- Lifts one corner of a toy quadcopter: 53 g of thrust at 5,200 rpm for at most 5.9 mN m, turning anticlockwise seen from above.
- Datum: the shaft's tip, on the rotor axis; depths run down from it.
- Shaft: 1.97 mm, with a flat 0.7 mm off the axis over its top 5 mm. A 1.25 mm cross hole lies 2.2 mm down, square to the flat.
- Bearing below: top face 7.1 mm down.
- Motor turret: 5.1 mm down, between 6 and 16 mm from the axis.
- A wall can come to 77 mm from the axis.
- A cosmetic cap presses in on top: 6.2 mm spigot, 2.6 mm long, with a 0.15 mm ring 1.6 mm below its shoulder.
- Beginners will hit furniture, and change propellers with a small screwdriver.
- Two of the four corners turn clockwise. Their propellers mirror this one, and fit the same shaft.
- 400,000 a year.

Thrust for little torque wants a large disc, so the two blades reach 72 mm, 5 mm short of the nearest wall. The pitch falls from 24 degrees at the root to 12 at the tip, because the outer blade moves faster through the same downwash. Seen from above, the chord is greatest, about 17.6 mm, at 27 mm radius. Thickness falls from 1.9 to 0.85 mm outward, with the bending load.

It is moulded in PP, which bends when it strikes furniture where a stiffer plastic would snap.

The blades sit high on a 6.2 mm stem, so they clear the turret by 3 mm. The stem ends 0.1 mm above the bearing. The bore bottoms on the shaft's tip, and its flat fits the shaft's, so the cross holes line up by themselves. One 1.2 mm screw then holds the propeller, and bites in both walls of the stem.

A 6.12 mm socket in the 9.3 mm hub grips the cap, with a groove for its ring.

The clockwise twin fits this shaft too, but would push down here and tip the quadcopter over at take-off. To tell them apart, each blade has a letter A on top near the hub, 3 mm high and raised 0.2 mm. With one on each blade, the propeller stays in balance.

The shell's designer is asked for an A of the same size beside the shaft at the two anticlockwise corners, and for a B at the two clockwise ones. A mirrored A still reads A, so the twin's designer is asked for a B in its place, put on after mirroring.

The part in build123d (millimetres):

```python
"""Anticlockwise propeller. z runs up the rotor's axis, and the shaft's tip is at z = 21."""

from functools import cache
from math import radians, tan
from build123d import *

DRAFT = 0.6
LEAD_IN = 0.35
GRIP = 0.08  # on the diameter, where mouldings are pressed together
CROSS_SCREW_D = 1.2
SHAFT_D = 1.97
SHAFT_TOP = 21
CROSS_Z = 18.8
FLAT_Y, FLAT_Z = 0.7, 16  # the flat that clocks the propeller
PROP_R, TIP_CORNER = 72, 3.5
BLADE_ROWS = [(2, 6.8, 23.3, 24, 1.9), (9, 11.6, 23.2, 24, 1.6), (17, 16, 23.1, 23, 1.3), (27, 17.6, 23.3, 21, 1.2), (38, 16.3, 23.6, 18, 1.1), (50, 14.5, 23.9, 15.5, 1), (61, 12.9, 24.1, 13.5, 0.9), (PROP_R, 11.2, 24.3, 12, 0.85)]
CAMBER, BLADE_EDGE = 0.04, 0.7
HUB_D, HUB_TOP, HUB_BOTTOM, STEM_D, STEM_BOTTOM, HUB_BORE = 9.3, 26, 20.6, 6.2, 14, 2.02
CAP_SPIGOT_D = 6.2
SOCKET_DEPTH = 2.9
CROSS_SEAT, CAP_RING, CAP_RING_DEPTH = 2.1, 0.15, 1.6
LETTER_X, LETTER_RISE = 8, 0.22  # where its feet stand; the rise is along the axis, and makes 0.2 square to the blade


def post(d, tip, root, mode=Mode.ADD, draft=DRAFT):
    """A round boss or core pin: d across at the height tip, wider by its draft toward root."""
    h = abs(root - tip)
    base = Plane((0, 0, tip), x_dir=(1, 0, 0), z_dir=(0, 0, root - tip))
    add(Solid.make_cone(d / 2, d / 2 + h * tan(radians(draft)), h, base) if draft else Solid.make_cylinder(d / 2, h, base), mode=mode)


def traced(point, count):
    """A spline through point(0) to point(1)."""
    ends = [(point(f + 0.001) - point(f - 0.001)) / (0.002 * count) for f in (0, 1)]
    return Edge.make_spline([point(k / count) for k in range(count + 1)], ends, parameters=list(range(count + 1)), scale=False)


def blade_point(row, y, side=0):
    """On a station of the blade: side 1 its upper face, -1 its lower face, 0 the line between them."""
    r, chord, z, pitch, thick = row
    bow = 1 - (2 * y / chord) ** 2
    return Vector(r, y, z + y * tan(radians(pitch)) + CAMBER * chord * (bow - 0.5) + side * (BLADE_EDGE + (thick - BLADE_EDGE) * bow) / 2)


def blade_stations():
    """The rows, the last one carried on past the tip."""
    return [*BLADE_ROWS[:-1], (PROP_R + 1, *BLADE_ROWS[-1][1:])]


def blade():
    sections = []
    for row in blade_stations():
        top, bottom = (traced(lambda f: blade_point(row, (f - 0.5) * (row[1] + 1), side), 4) for side in (1, -1))
        sections.append(Wire([top, Edge.make_line(top @ 1, bottom @ 1), bottom, Edge.make_line(bottom @ 0, top @ 0)]))
    with BuildPart() as wing:
        add(Solid.make_loft(sections))
        with BuildSketch(Plane.XY.offset(STEM_BOTTOM)) as plan:
            with BuildLine():
                lead, trail = (Spline([(r + 0.2 * (r < HUB_D / 2), side * chord / 2) for r, chord, *_ in BLADE_ROWS]) for side in (1, -1))
                Line(lead @ 0, trail @ 0)
                Line(lead @ 1, trail @ 1)
            make_face()
            fillet(plan.vertices().group_by(Axis.X)[-1], TIP_CORNER)
        extrude(amount=HUB_TOP, dir=(0, 0, 1), mode=Mode.INTERSECT)
    return wing.part


def letter():
    """The A on top of a blade, for the corners that turn anticlockwise. Its head points outward."""
    with BuildPart() as mark:
        add(Pos(0, 0, LETTER_RISE) * blade())
        with BuildSketch(Plane.XY.offset(STEM_BOTTOM)):
            with Locations((LETTER_X, 0)):
                Polygon((0, -1.5), (3, -0.3), (3, 0.3), (0, 1.5), (0, 0.9), (0.6, 0.66), (0.6, -0.66), (0, -0.9), align=None)
                Polygon((1.1, -0.46), (2.25, 0), (1.1, 0.46), align=None, mode=Mode.SUBTRACT)
        extrude(amount=HUB_TOP, dir=(0, 0, 1), mode=Mode.INTERSECT)
    return mark.part


def cap_ring(d, top, mode=Mode.ADD):
    """The ring on the cap's spigot, or its groove in the hub."""
    r, middle = d / 2, top - CAP_RING_DEPTH
    section = Face(Wire.make_polygon([(r - CAP_RING, 0, middle - 0.8), (r + CAP_RING, 0, middle), (r - CAP_RING, 0, middle + 0.6)]))
    add(Solid.revolve(section, 360, Axis.Z), mode=mode)


@cache
def make_anticlockwise_propeller():
    waist = BLADE_ROWS[0][2]
    with BuildPart() as propeller:
        with BuildSketch(Plane.XZ) as hub:
            r, stem = HUB_D / 2, STEM_D / 2
            Polygon((0, STEM_BOTTOM), (stem - 0.08, STEM_BOTTOM), (stem + 0.08, HUB_BOTTOM), (r - 0.05, HUB_BOTTOM), (r, waist), (r - 0.05, HUB_TOP), (0, HUB_TOP), align=None)
            fillet([v for v in hub.vertices() if r - 0.1 < v.X < r - 0.01], 0.4)
        revolve(axis=Axis.Z)
        with PolarLocations(0, 2):
            add(blade())
            add(letter())
        post(CAP_SPIGOT_D - GRIP, HUB_TOP - SOCKET_DEPTH, HUB_TOP, Mode.SUBTRACT, 0)
        cap_ring(CAP_SPIGOT_D - GRIP, HUB_TOP, Mode.SUBTRACT)
        post(HUB_BORE, SHAFT_TOP, STEM_BOTTOM, Mode.SUBTRACT, 0)  # on the shaft's tip and flat, the cross holes are in line
        with BuildSketch(Plane.YZ):
            flat = FLAT_Y + (HUB_BORE - SHAFT_D) / 2
            Polygon((HUB_BORE, SHAFT_TOP + 0.2), (flat, SHAFT_TOP + 0.2), (flat, FLAT_Z + 0.8), (flat + 0.4, FLAT_Z + 0.1), (HUB_BORE, FLAT_Z + 0.1), align=None)
        extrude(amount=HUB_BORE / 2, both=True)
        post(HUB_BORE - 0.1, STEM_BOTTOM + LEAD_IN, STEM_BOTTOM, Mode.SUBTRACT, 30)
        add(cross_screw_hole(), mode=Mode.SUBTRACT)
    return propeller.part


def cross_screw_hole(out=STEM_D):
    """Counterbore and pilot for the screw through hub and shaft; it bites in both walls."""
    with BuildPart() as hole:
        with Locations(Location((0, 0, CROSS_Z), (-90, 0, 0))):
            post(2 * CROSS_SCREW_D + 0.1, CROSS_SEAT, out, draft=0)
            post(0.75 * CROSS_SCREW_D, -STEM_D / 2 - 0.5, CROSS_SEAT, draft=0)
    return hole.part


result = make_anticlockwise_propeller()
```
